Two long vertical guides carry the canvas on a studio easel. They are fixed to a frame with two side members and two cross rails, and this is the lower rail.

- The side members' inner faces are 288.8 mm apart. Each has an upright mortise, 46.2 × 8.2 mm with round ends and 7.5 mm deep, crossed by two 4.5 mm screw holes 14 mm above and below centre. The 4 × 40 mm screws sit flush in the outside of the 16 mm members.
- The guides lie against the rail's front face. Their 2.8 mm pilots, for 4 × 35 mm screws, are 32 mm either side of the middle and 18 mm above and below the rail's centreline.
- Guides, holders and canvas weigh up to 150 N together; let this rail carry it all, 106 mm from each end.
- A sliding mast's stop block comes down on the top edge.
- 3,000 needed yearly.

I set a 60 × 16 mm beech board on edge: the height resists the weight and gives the guides a long seat. Each side takes 75 N at 106 mm, or about 8 N m. With the two screw holes removed from the section, that is 1 MPa.

The ends have oval tenons, 46 × 8 × 7 mm, which a router cuts to suit the round-ended mortises. They have 0.1 mm round them and 0.5 mm at the tip for glue. Pilots 32 mm deep take the side members' screws.

Four 4.5 mm holes match the guides' pilots. They are countersunk from the back, so the canvas side shows no screws and nothing sticks out behind. Gluing the guides as well stops them from creeping on the screws.

The top edge is left plain, 16 mm thick with 2 mm rounded corners, as a landing for the stop block.

CAD program (CadQuery, mm):

```python
"""Bottom frame rail."""

import cadquery as cq

BOARD = 16
EASE = 2
PLAY = 0.5
WASHER = 1.6
SCREW_HOLE, SCREW_HEAD, PILOT = 4.5, 8, 2.8  # for 4 mm countersunk wood screws
BASE_W = 430
FOOT_W = 32
BASE_RAIL_L = BASE_W - 2 * FOOT_W
RAIL_W = 60
UPRIGHT_X = BASE_RAIL_L / 2 - WASHER - PLAY - BOARD / 2
BACK_RAIL_L = 2 * UPRIGHT_X - BOARD
TENON_T = 8
TENON_W = 46
TENON_L = 7
RAIL_SCREW_PITCH, RAIL_PILOT_DEPTH = 28, 32
SPACER_T = 4
STILE_X = BACK_RAIL_L / 2 - PLAY - SPACER_T - BOARD / 2  # from the rail's middle to the middle of a side member's thickness
FRAME_RAIL_L = 2 * STILE_X - BOARD
GUIDE_SCREW_X, GUIDE_SCREW_PITCH = 32, 36


def rail(length):
    """An upright rail along x with an oval tenon and two pilot holes at each end."""
    tenons = (
        cq.Workplane("YZ")
        .slot2D(TENON_W, TENON_T, 90)
        .extrude(length / 2 + TENON_L, both=True)
    )
    body = (
        cq.Workplane("XY")
        .box(length, BOARD, RAIL_W)
        .edges("|X")
        .fillet(EASE)
        .union(tenons)
    )
    for end in (">X", "<X"):
        body = (
            body.faces(end)
            .workplane(origin=(0, 0, 0))
            .rarray(1, RAIL_SCREW_PITCH, 1, 2)
            .hole(PILOT, RAIL_PILOT_DEPTH)
        )
    return body


result = (
    rail(FRAME_RAIL_L)
    .faces(">Y")
    .workplane(origin=(0, 0, 0))
    .rarray(2 * GUIDE_SCREW_X, GUIDE_SCREW_PITCH, 2, 2)
    .cskHole(SCREW_HOLE, SCREW_HEAD, 90)
)
```
